A door in the belly of a small aircraft opens to lower a camera. This part carries the door's hinge pin on the right flank.

Datum: x aft from the nose, y right, z up from the thrust line (mm).

- Hinge axis: along x, at y 52.5, z -72.5. The pin is 2 mm steel wire, 88 long.
- The door's two eyes lie between x 322 and 398. This part must hold the pin outside them and locate the door along x.
- Swing: 135 degrees, down and to the right.
- Flank: 1 mm polycarbonate skin, which passes y 51 at z -68.5 and y 57 at z -59.5. The door opening begins at z -70. No screws through the skin.
- Load: 10 N in any direction.
- The door must not rattle in the airflow.
- Grass and dust on landing.
- 300 a year.

The axis lies about 4 mm outside the skin so that the door can swing 135 degrees without fouling the flank. The hinge therefore sits outside too: a leaf 88 mm long, bonded to the skin above the opening. It is about 2 mm thick and 11 mm wide, which gives roughly 950 mm² of glue for a 10 N load.

Its back follows the curved flank, and the part is small, so it is printed in PA12 and painted.

Two eyes, each 6 mm long and 5 mm across, stand at the ends, at x 316 to 322 and 398 to 404. They hold the pin at its full length, and their inner faces keep the door in place along x. A short web ties each eye to the leaf.

Printed holes are too rough for a door that must not rattle. Both eyes are reamed to 2.03 mm in one jig, which also lines them up. The pin slides in with 0.03 mm of play, so it is glued into these two eyes, or it would work its way out and drop the door. The door's own eyes stay free of glue and turn on it.

The model, in FreeCAD:

```python
"""Door hinge."""

import math

import FreeCAD as App
import Part
from FreeCAD import Vector

SIDES = -1, 1
BOND = 0.15
HULL = [
    (0, 0, 6, 6, 6, 2, 2),
    (6, 18, -15, 24, 5, 2, 2),
    (24, 35, -40, 37, 3, 2.1, 2.1),
    (55, 50, -67, 49, 2, 2.2, 2.2),
    (105, 62, -84, 62, 3, 2.4, 2.6),
    (160, 67, -86, 70, 6, 2.5, 2.9),
    (240, 68, -86, 75, 10, 2.7, 3),
    (340, 68, -86, 72, 10, 3, 3),
    (420, 66, -86, 68, 8, 3, 3),
    (475, 63, -84, 65, 6, 2.9, 2.8),
    (526, 57, -72, 60, 4, 2.7, 2.6),
    (590, 49, -51, 54, 3, 2.4, 2.3),
    (680, 43, -41, 48, 3, 2.2, 2.1),
    (800, 40, -38, 43, 2, 2.1, 2),
    (920, 38, -36, 40, 2, 2, 2),
    (1020, 33, -32, 35, 1, 2, 2),
    (1065, 29, -29, 29, 0, 2, 2),
    (1100, 23, -23, 23, 0, 2, 2),
]
HULL_END = HULL[-1][0]
DRAFT = math.tan(math.radians(2))  # the shells part on the centre plane
DOOR_AXIS = (52.5, -72.5)
DOOR_KNUCKLES = (322, 398)
DOOR_BORE = 2.03


def block(x, y, z):
    """A box between two values on each axis."""
    x, y, z = sorted(x), sorted(y), sorted(z)
    return Part.makeBox(x[1] - x[0], y[1] - y[0], z[1] - z[0], Vector(x[0], y[0], z[0]))


def rod(d, start, end):
    """A cylinder from one point to another."""
    way = Vector(*end) - Vector(*start)
    return Part.makeCylinder(d / 2, way.Length, Vector(*start), way)


def hull_row(x):
    """The fuselage row at x, on curves that pass through HULL without overshoot and round off at the nose."""
    knots, u = [math.sqrt(r[0]) for r in HULL], math.sqrt(min(max(x, 0), HULL_END))
    k = min(sum(u >= v for v in knots), len(knots) - 1) - 1
    h = knots[k + 1] - knots[k]
    t = (u - knots[k]) / h

    def slope(j, i):
        p, q = ((HULL[m + 1][i] - HULL[m][i]) / (knots[m + 1] - knots[m]) for m in (max(j - 1, 0), min(j, len(HULL) - 2)))
        return 2 * p * q / (p + q) if p * q > 0 else 0

    return [(1 + 2 * t) * (1 - t) ** 2 * HULL[k][i] + t * (1 - t) ** 2 * h * slope(k, i)
            + t * t * (3 - 2 * t) * HULL[k + 1][i] + t * t * (t - 1) * h * slope(k + 1, i) for i in range(1, 7)]


def hull_at(x, inset=0):
    """The same row, a wall's thickness inside the skin (outside it, if negative)."""
    near = [(hull_row(x + inset * math.sin(a)), inset * math.cos(a)) for a in (math.radians(d) for d in range(-90, 91, 5))]
    least, most = (min, max) if inset >= 0 else (max, min)
    return (least(r[0] - d for r, d in near), most(r[1] + d for r, d in near), least(r[2] - d for r, d in near), *hull_row(x)[3:])


def spline(points, leads):
    """A cubic spline through points at equal steps of its parameter, with the given end derivatives."""
    poles = [points[0], points[0] + leads[0] * (1 / 3)] + points[1:-1] + [points[-1] - leads[1] * (1 / 3), points[-1]]
    weights = [(1 / 4, 7 / 12, 1 / 6)] + [(1 / 6, 2 / 3, 1 / 6)] * (len(points) - 4) + [(1 / 6, 7 / 12, 1 / 4)]
    ratios = [0, 0]
    for k, (a, b, c) in enumerate(weights, 2):
        pivot = b - a * ratios[-1]
        poles[k] = (poles[k] - poles[k - 1] * a) * (1 / pivot)
        ratios.append(c / pivot)
    for k in range(len(points) - 1, 1, -1):
        poles[k] = poles[k] - poles[k + 1] * ratios[k]
    curve = Part.BSplineCurve()
    curve.buildFromPolesMultsKnots(poles, [4] + [1] * (len(points) - 2) + [4],
                                   [float(k) for k in range(len(points))], False, 3)
    return curve.toShape()


def hull_curve(x, inset, side):
    """One side of the section at x, from crown to belly."""
    half, bottom, top, mid, above, below = hull_at(x, inset)
    points = []
    for k in range(17):
        s, c = math.sin(k * math.pi / 16) * (0 < k < 16), math.cos(k * math.pi / 16)
        high, n = (top - mid, above) if c > 0 else (mid - bottom, below)
        r = (s ** n + abs(c) ** n) ** (-1 / n)
        points.append(Vector(x, side * half * r * s, mid + (high - DRAFT * half * r * s) * r * c))
    leads = [Vector(0, way * side, -DRAFT) * (half * math.pi / 16) for way in (1, -1)]
    return spline(points, leads)


def hull_stations(inset):
    return [inset + d for d in (0.1, 1, 3, 7, 13, 22, 34, 50, 70)] + list(range(95, 700, 30)) + list(range(735, 1020, 40)) + [1045, 1075, HULL_END]


def hull(inset=0):
    """The fuselage as one solid, or the room inside a wall of that thickness."""
    sections = [Part.Wire([hull_curve(x, inset, side) for side in SIDES]) for x in hull_stations(inset)]
    return Part.makeLoft(sections, True, False, False, 8)


(y, z), (x0, x1) = DOOR_AXIS, DOOR_KNUCKLES
outline = [(y - 6, z + 4), (y + 1.5, z + 4), (y + 7.5, z + 13), (y - 6, z + 13)]
profile = Part.makePolygon([Vector(x0 - 6, v, w) for v, w in outline + outline[:1]])
leaf = Part.Face(profile).extrude(Vector(x1 - x0 + 12, 0, 0))

knuckles = []
for x in (x0 - 6, x1):
    knuckles.append(rod(5, (x, y, z), (x + 6, y, z)))
    knuckles.append(block((x, x + 6), (y - 1.5, y + 2.4), (z, z + 7)))
leaf = leaf.multiFuse(knuckles).removeSplitter()
leaf = leaf.cut(hull(-BOND))
leaf = leaf.cut(rod(DOOR_BORE, (x0 - 6, y, z), (x1 + 6, y, z))).removeSplitter()

result = leaf
Part.show(result)
```
